This is the floor of a driverless carrier that weighs 354 kg loaded. Measure x forward and y sideways from the middle, z from the ground.

- Top face at z = 38; nothing below z = 25.
- End covers stand on it: outline 760 × 650, corners R85. A tongue 420 wide and 2 thick laps each end. Side walls have inner faces at y = ±305 for |x| < 196; M5 screws from below hold their feet at (±115, ±292) and (±160, ±292).
- Drive wheels 160 × 40 at (0, ±293), axle z = 80, moving 8.3 up and down. Hubs of radius 44 reach in to |y| = 215.
- Castors at (±291, ±221) sweep a radius of 67.
- Welded on top: a bridge over each rear castor, its legs 80 × 6 at 80 to either side of the castor's middle; and lugs 40 × 10 at (190, ±182) and (190, ±260), on which the arms with drive wheels and front castors pivot.
- M10 posts at (±150, ±262); M8 spring posts at (−92, ±221); M6 buffers at (−60, ±221).
- Scanner brackets with 5 mm dowels at (±324, ±40), to be refitted without new aiming.
- Battery, 250 × 266 and 16 kg, at (−175, 0). Smaller units bring their own screw patterns.
- Up to 950 N on a rear castor; webs between the posts share its moment.
- 200 a year.

Nearly everything here is an opening or a hole in one plane, so I laser-cut the plate from 6 mm S235, which also welds well to brackets.

Castor wells of 144 mm leave about 5 mm round the swept circle. The wheel wells are 156 mm long: with the wheel 8.3 mm down, its chord at the top face is 145 mm, so 5 mm remains at each end. Narrower slots, 88 mm wide, run further in to |y| = 209 and let the hubs dip through the plate.

For each scanner one dowel enters a 5.03 mm hole and the other a slot that points at it. The pair fixes position and angle without demanding an exact pitch. The laser holds only about 0.1 mm on so small a hole, so it leaves all four seats undersize; after welding and painting, the two holes are reamed and the two slots milled to 5.03 mm.

Windows of 200 × 216 mm under the battery and 114 × 224 mm under the electronics save about 3 kg and leave a rim to carry both. Small units screw into tapped holes, so no nuts hang below. The ends are cut back 2 mm for the covers' tongues, which can then bear on the plate's edge.

The part in CadQuery (millimetres):

```python
"""Base plate."""

import cadquery as cq

CLEAR = {3: 3.4, 4: 4.5, 5: 5.5, 6: 6.6, 8: 9, 10: 11}  # clearance holes; a hole of the screw's own size is tapped
LOW_T = 2
DOWEL_PLAY, DOWEL_FLOAT = 0.03, 0.5  # a dowel in its hole; the second of a pair along its slot, each way
END_X, FLANK_Y, CORNER_R = 380, 325, 85
BASE_Z, BASE_T = 32, 6
RECESS_X = 196
RECESS_Y = 307
INSIDE_Y = RECESS_Y - LOW_T
FOOT_SCREW_X = (-160, -115, 115, 160)
FOOT_SCREW_Y = 292
WHEEL_WELL = 156
TONGUE_W = 420
BRACKET_SCREWS = [(335, -40), (335, 40)]
BRACKET_DOWELS = [(324, -40), (324, 40)]
BRACKET_DOWEL = (5, 10)
SERVICE_SCREWS = [(366, -40), (366, 40)]
POST_X = 150
POST_Y = 262
POSTS = [(x, y) for x in (-POST_X, POST_X) for y in (-POST_Y, POST_Y)]
WHEEL_W = 40
WHEEL_Y = 293
CASTOR_X = 291
CASTOR_Y = 221
CASTOR_WELL = 144
ARM_T = 12
ARM_HUB_R = 44
ARM_Y = CASTOR_Y - ARM_T / 2  # the hub's inner face
BUFFER_X = -60
SPRING_X = -92
BATTERY_AT, BATTERY = (-175, 0), (250, 266, 133)
BATTERY_BACK = BATTERY_AT[0] - BATTERY[0] / 2
BATTERY_STOP_Y, BATTERY_STOP_SCREWS = (-95, 95), [(-19, -10), (-19, 10)]
BATTERY_SCREWS = [(BATTERY_AT[0] + x, y) for x in (-14, 14) for y in (-152, 152)]
BAY_X = (140, 306)
BAY_W = 284
BAY_SCREWS = [(150, 0), (298, 0), (150, 132), (294, -132)]
SAFETY_AT = (85, 110)
SAFETY = (90, 100, 115)
RELAYS_AT = [(95, -167), (-95, 167)]
RELAY = (30, 36, 40)
COUPLER_AT, COUPLER = (335, 100), (24, 30, 20)
EAR = 12


def ears(middle, size):
    return [(middle[0], middle[1] + s * (size[1] + EAR) / 2) for s in (-1, 1)]


def both(spots):
    """These places and those half a turn away."""
    return [(s * x, s * y) for s in (1, -1) for x, y in spots]


def oblongs(spots, w, h, r):
    return (
        cq.Workplane("XY", origin=(0, 0, BASE_Z))
        .pushPoints(spots)
        .rect(w, h)
        .extrude(BASE_T)
        .edges("|Z")
        .fillet(r)
    )


def base_fixings():
    return ears(SAFETY_AT, SAFETY) + [spot for at in RELAYS_AT for spot in ears(at, RELAY)] + ears(COUPLER_AT, COUPLER)


flanks = both([(0, FLANK_Y)])
dowel_d = BRACKET_DOWEL[0] + DOWEL_PLAY
stop_screws = [(BATTERY_BACK + x, stop + y) for stop in BATTERY_STOP_Y for x, y in BATTERY_STOP_SCREWS]

plate = (
    oblongs([(0, 0)], 2 * END_X, 2 * FLANK_Y, CORNER_R)
    .cut(oblongs(flanks, WHEEL_WELL, 2 * (FLANK_Y - WHEEL_Y + WHEEL_W / 2 + 3), 3))
    .cut(oblongs(flanks, 2 * ARM_HUB_R, 2 * (FLANK_Y - ARM_Y + 6), 6))
    .cut(oblongs([BATTERY_AT], BATTERY[0] - 50, BATTERY[1] - 50, 15))
    .cut(oblongs([(sum(BAY_X) / 2, 0)], BAY_X[1] - BAY_X[0] - 52, BAY_W - 60, 15))
)

plate = (
    plate.faces(">Z")
    .workplane(origin=(0, 0, 0))
    .pushPoints(flanks)
    .rect(2 * RECESS_X, 2 * (FLANK_Y - INSIDE_Y))
    .cutThruAll()
    .pushPoints(both([(END_X, 0)]))
    .rect(2 * LOW_T, TONGUE_W + 2)
    .cutThruAll()
    .rarray(2 * CASTOR_X, 2 * CASTOR_Y, 2, 2)
    .hole(CASTOR_WELL)
    .pushPoints(POSTS)
    .hole(CLEAR[10])
    .pushPoints([(SPRING_X, s * CASTOR_Y) for s in (-1, 1)])
    .hole(CLEAR[8])
    .pushPoints([(BUFFER_X, s * CASTOR_Y) for s in (-1, 1)] + BATTERY_SCREWS)
    .hole(6)
    # a hole locates the first dowel of a pair, and a slot that points at it clocks the second
    .pushPoints(both(BRACKET_DOWELS[:1]))
    .hole(dowel_d)
    .pushPoints(both(BRACKET_DOWELS[1:]))
    .slot2D(2 * DOWEL_FLOAT + dowel_d, dowel_d, 90)
    .cutThruAll()
    .pushPoints(base_fixings())
    .hole(4)
    .pushPoints(both(BRACKET_SCREWS + SERVICE_SCREWS) + BAY_SCREWS + stop_screws)
    .hole(5)
    .pushPoints(both([(x, FOOT_SCREW_Y) for x in FOOT_SCREW_X]))
    .hole(CLEAR[5])
)

result = plate
```
